Behind a flap in a patrol robot's tail, three controls need a recess: a key switch, a charging socket and a brake-release knob, each for a 22.3 hole, at x 40 and -40, z 283, and x 0, z 338 (x from the middle, z from the floor), on a panel face 415 behind the axis of the robot's tower, from which all lengths behind are taken. The 3 mm skin there leans from about 465 behind at z 254 to 436 at z 368, and its opening is 192 wide at the foot and 202 at the top, with 8 mm corners. The flap, 190 wide and 100 long, leans 20 degrees and turns on a 5 x 200 pin at z 356, 437.5 behind, with its back 2 outside the pin's axis; a 10 x 1.5 magnet 92 down from the pin holds it shut. Rain gets in, and the yearly need is 100.

A leaning rim, a flat panel, hinge eyes and a magnet seat in one piece would need a mould with slides. For 100 a year I print it in PA12 instead, filled and painted to match the skin.

It is a tub with an upright 3 mm floor, which the three fittings seal against, so water that gets past the flap stays outside the robot. At the brief's z 338 the brake release's knob, 30 across, could be pulled only 6 before it met the flap's 10.4 barrel round the pin. I put its hole 4 lower, at z 334, where the knob passes 1.8 under the barrel. Its cables still run 1.5 above the frame's tube behind the tub. The side walls are 3.9 thick and follow the opening, with 0.1 all round for glue. Their outer edge follows the leaning skin.

The hinge needs no brackets: a 5.2 hole through both side walls takes the pin, which is glued in. A plain wall would leave only 0.3 outside that hole, too thin to print soundly, and a hand on the open flap would lever the pin out through it. So each side wall has an eye 11 across round the pin, beside the flap. The eye stands 2.6 past the wall's outer edge and leaves 2.9 outside the hole. The hinge's strength is still to be tested. A 20 x 18 block stands on the tub's lower wall, behind the flap's lip, with a 10.1 pocket, 1.5 deep, for the magnet.

The 0.1 is tight for a formed skin, so the opening may need dressing by hand.

The model, in FreeCAD:

```python
"""Socket box. The tub behind the charging flap, with the hinge's two eyes. It is wet inside: key switch, socket and brake release seal against its floor. Origin on the floor under the tower's axis, y forward, z up."""

import math
import FreeCAD as App
import Part
from FreeCAD import Vector

WALL = 3  # of the formed skins
PLUG_Z = 90
ROOF = [(-490, 486), (-340, 492), (-150, 497), (0, 486), (200, 446), (300, 412), (390, 374), (460, 333), (520, 295), (570, 264)]  # y, z
BASE_RINGS = [  # share of the roof's height, half width, tail y, nose y, fullness behind, fullness ahead
    (0.00, 339, -482, 544, 5.2, 6.4),
    (0.27, 336, -475, 541, 5.0, 6.4),
    (0.51, 333.5, -459, 537, 4.9, 6.4),
    (0.68, 331.5, -439, 532, 4.9, 6.4),
    (0.85, 326, -410, 524, 4.6, 6.0),
    (0.93, 319, -387, 513, 3.9, 5.3),
    (0.975, 306, -362, 474, 2.9, 3.8),
    (1.00, 286, -330, 388, 2.2, 2.2),
    (1.012, 240, -280, 300, 2.0, 2.0),
]
CROWN_Z = 508  # top of the closed body that gives the skin's shape
BOND = 0.1
BUTTON_HOLE = 22.3
FLAP_OPENING, FLAP_BOX_Y = [(-96, 254, 8), (96, 254, 8), (101, 368, 8), (-101, 368, 8)], -412
FLAP_HINGE = (0, -437.5, 356)
FLAP_LEAN = 20
FLAP_L = 100
CHARGE_X, CHARGE_Z, RELEASE_Z, FLAP_PIN_D = 40, 283, 334, 5  # socket, key switch, brake release and hinge pin behind the flap
FLAP_PIN_L, FLAP_EYE_D = 200, 11  # the eyes end flush with the pin
X = Vector(1, 0, 0)
Y = Vector(0, 1, 0)
Z = Vector(0, 0, 1)


def outline(corners, y, grow=0):
    """A face at y through corners (x, z, radius), made larger all round by grow."""
    points = [Vector(c[0], y, c[1]) for c in corners]
    arcs = []
    for k, point in enumerate(points):
        back = (point - points[k - 1]).normalize()
        on = (points(k + 1) if callable(points) else points[(k + 1) % len(points)]) - point
        on.normalize()
        n1, n2 = Vector(back.z, 0, -back.x), Vector(on.z, 0, -on.x)  # outward
        radius = corners[k][2]
        centre = point - (n1 + n2) * (radius / (1 + n1.dot(n2)))
        middle = (n1 + n2).normalize()
        arcs.append([centre + n * (radius + grow) for n in (n1, middle, n2)])
    edges = []
    for arc, following in zip(arcs, arcs[1:] + arcs[:1]):
        edges.append(Part.Arc(*arc).toShape())
        edges.append(Part.LineSegment(arc[2], following[0]).toShape())
    return Part.Face(Part.Wire(edges))


def prism(face):
    """From the face out through the tail."""
    return face.extrude(Y * -300)


def table(rows, at):
    """The row at that value of the first column, on curves through the rows that never overshoot them."""
    k = min(max(sum(r[0] <= at for r in rows) - 1, 0), len(rows) - 2)
    rate = lambda i: [(v - u) / (rows[i + 1][0] - rows[i][0]) for u, v in zip(rows[i], rows[i + 1])]
    mean = lambda a, b: [2 * p * q / (p + q) if p * q > 0 else 0 for p, q in zip(a, b)]
    first, last = mean(rate(max(k - 1, 0)), rate(k)), mean(rate(k), rate(min(k + 1, len(rows) - 2)))
    h = rows[k + 1][0] - rows[k][0]
    t = (at - rows[k][0]) / h
    return [(1 + 2 * t) * (1 - t) ** 2 * a + t * (1 - t) ** 2 * h * p + t * t * (3 - 2 * t) * b + t * t * (t - 1) * h * q
            for a, b, p, q in zip(rows[k], rows[k + 1], first, last)][1:]


def polar(radius, angle):
    return radius * math.cos(math.radians(angle)), radius * math.sin(math.radians(angle))


def oval(angle, fullness):
    """A point of the unit superellipse."""
    c, s = polar(1, angle)
    k = (abs(c) ** fullness + abs(s) ** fullness) ** (-1 / fullness)
    return c * k, s * k


BASE_RUN = [0]
for a, b in zip(BASE_RINGS, BASE_RINGS[1:]):
    BASE_RUN.append(BASE_RUN[-1] + math.hypot(400 * (b[0] - a[0]), b[1] - a[1], (b[3] - a[3]) / 2))
BASE_ROWS = [(run, *ring) for run, ring in zip(BASE_RUN, BASE_RINGS)]


def base_point(run, angle):
    """The base's outside: run counts up from the skirt, angle from the right flank toward the nose."""
    share, half, tail, nose, behind, ahead = table(BASE_ROWS, run)
    front = 0.5 + 0.5 * math.tanh(4 * math.sin(math.radians(angle)))
    c, s = oval(angle, behind + (ahead - behind) * front)
    y = s * (-tail + (nose + tail) * front)
    return Vector(half * c, y, PLUG_Z + share * (table(ROOF, y)[0] - PLUG_Z))


def normal(skin, u, angle):
    return (skin(u, angle + 0.2) - skin(u, angle - 0.2)).cross(skin(u + 0.5, angle) - skin(u - 0.5, angle)).normalize()


def skin_rings(skin, first, last, count, step, depth):
    """Sections of a skin, that deep under its outside; the first lies level."""
    rings = []
    for k in range(count + 1):
        u, points = first + (last - first) * k / count, []
        for angle in range(-90, 91, step):
            n = normal(skin, u, angle)
            if k == 0:
                n = Vector(n.x, n.y, 0) * (1 / (1 - n.z ** 2))
            p = skin(u, angle) - n * depth
            points.append(Vector(p.x if abs(angle) < 90 else 0, p.y, p.z))
        rings.append(points)
    return rings


def lofted(rings):
    """The solid through the right halves of its sections."""
    wires = []
    for points in rings:
        ends = [Vector(points[1].x, 0, 0), Vector(-points[-2].x, 0, 0)]
        left = [Vector(-p.x, p.y, p.z) for p in points[::-1]]
        edges = []
        for half, ways in ((points, ends), (left, ends[::-1])):
            curve = Part.BSplineCurve()
            curve.interpolate(Points=half, Parameters=[float(k) for k in range(len(half))],
                              InitialTangent=ways[0], FinalTangent=ways[1])
            edges.append(curve.toShape())
        wires.append(Part.Wire(edges))
    return Part.makeLoft(wires, True, False, False, 8)


def base_body(depth=0):
    rings = skin_rings(base_point, 0, BASE_RUN[-1], 24, 5, depth)
    for size, level in ((1 - 0.08 * k, (k / 8) ** 2) for k in range(1, 9)):
        roof = [Vector(p.x * size, p.y * size, p.z + table(ROOF, p.y * size)[0] - table(ROOF, p.y)[0]) for p in rings[24]]
        rings.append([p + Z * ((CROWN_Z - depth - p.z) * level) for p in roof])
    return lofted(rings)


FLAP_AT = App.Placement(Vector(*FLAP_HINGE), App.Rotation(X, 90 - FLAP_LEAN)).toMatrix()  # x along the hinge, y up the flap, z outward
FLAP_DEVICES = [(CHARGE_X, CHARGE_Z), (-CHARGE_X, CHARGE_Z), (0, RELEASE_Z)]

tub = prism(outline(FLAP_OPENING, FLAP_BOX_Y, -BOND)).common(base_body(-BOND))

# both eyes in one; the next cut parts them
eyes = Part.makeCylinder(FLAP_EYE_D / 2, FLAP_PIN_L, Vector(FLAP_PIN_L / 2, 0, 0), -X)
tub = tub.fuse(eyes.transformed(FLAP_AT)).removeSplitter()
tub = tub.cut(prism(outline(FLAP_OPENING, FLAP_BOX_Y - WALL, -4)))

block = Part.makeBox(20, 18, 19, Vector(-10, 8 - FLAP_L - 9, 2 - 19))
tub = tub.fuse(block.transformed(FLAP_AT)).removeSplitter()
pocket = Part.makeCylinder(10.1 / 2, 2 * 1.5, Vector(0, 8 - FLAP_L, 2 - 1.5))
tub = tub.cut(pocket.transformed(FLAP_AT))

pin = Part.makeCylinder(FLAP_PIN_D / 2 + BOND, 260, Vector(130, 0, 0), -X)
tub = tub.cut(pin.transformed(FLAP_AT))
for x, z in FLAP_DEVICES:
    tub = tub.cut(Part.makeCylinder(BUTTON_HOLE / 2, 20, Vector(x, FLAP_BOX_Y - 10, z), Y))

result = tub.removeSplitter()
Part.show(result)
```
